The shoulder end of a robot's upper arm is a hollow hub, open on its outer side so that a fitter can reach the joint's screws and a cable coupling. This part closes it. The hub's flat rim runs from 111 to 133 mm across, and has two M3 threads, 8 mm deep, opposite each other on a 121 mm circle. The arm works beside people, so the cover must have no sharp edge or proud screw, and it must come off with one tool. It carries no load beyond a knock. Indoors; 60 a year.

Nothing loads this cover but a knock, and 60 a year rule out a mould, so it is printed in resin and painted.

It is a shallow lid, 132 mm across and 15 mm high. A solid rim 10 mm wide stands on the hub's flat face and holds both screws; inside it the lid is only 2.5 mm thick, which leaves 12.5 mm of extra room over the hub's mouth.

The top falls 1 mm toward the outside and ends in a 3 mm round, so no edge meets a hand. The M3 heads sit in 6.5 mm counterbores, on 4 mm of resin. That puts them well below the surface, and an M3 x 10 screw reaches 6 mm into the hub.

The part in OpenSCAD (millimetres):

```openscad
// Hub cap 132.

$fn = 192;

CLEAR = 3.4;
SPOT = 6.5;  // counterbores and spot faces
CAP_WALL = 2.5;
CAP_SEAT = 4;

d = 132;
r = d / 2;
height = round(d / 9);
rim = 10;
crown = 1;
rounding = 3;
eps = 0.01;

// Evenly spaced places on a bolt circle.
module circle_of(d, count, start = 0) {
    for (k = [0 : count - 1])
        rotate([0, 0, start + 360 * k / count])
            translate([d / 2, 0, 0])
                children();
}

// Clearance hole under a counterbore; the head bears on z = 0.
module screw_hole(grip, above) {
    translate([0, 0, -grip - eps])
        cylinder(d = CLEAR, h = grip + 2 * eps);
    cylinder(d = SPOT, h = above);
}

// Profile of (radius, height), with the outer top corner rounded.
module cap_profile() {
    turn = 90 - atan(crown / rim);
    x = r - rounding;
    y = height - crown - rounding * tan(turn / 2);
    steps = 24;

    polygon([
        [r - rim, 0],
        [r, 0],
        for (i = [0 : steps])
            [x + rounding * cos(turn * i / steps), y + rounding * sin(turn * i / steps)],
        [r - rim, height],
        [0, height],
        [0, height - CAP_WALL],
        [r - rim, height - CAP_WALL]
    ]);
}

module hub_cap() {
    difference() {
        rotate_extrude()
            cap_profile();
        translate([0, 0, CAP_SEAT])
            circle_of(d - 11, 2)
                screw_hole(CAP_SEAT, height);
    }
}

hub_cap();
```
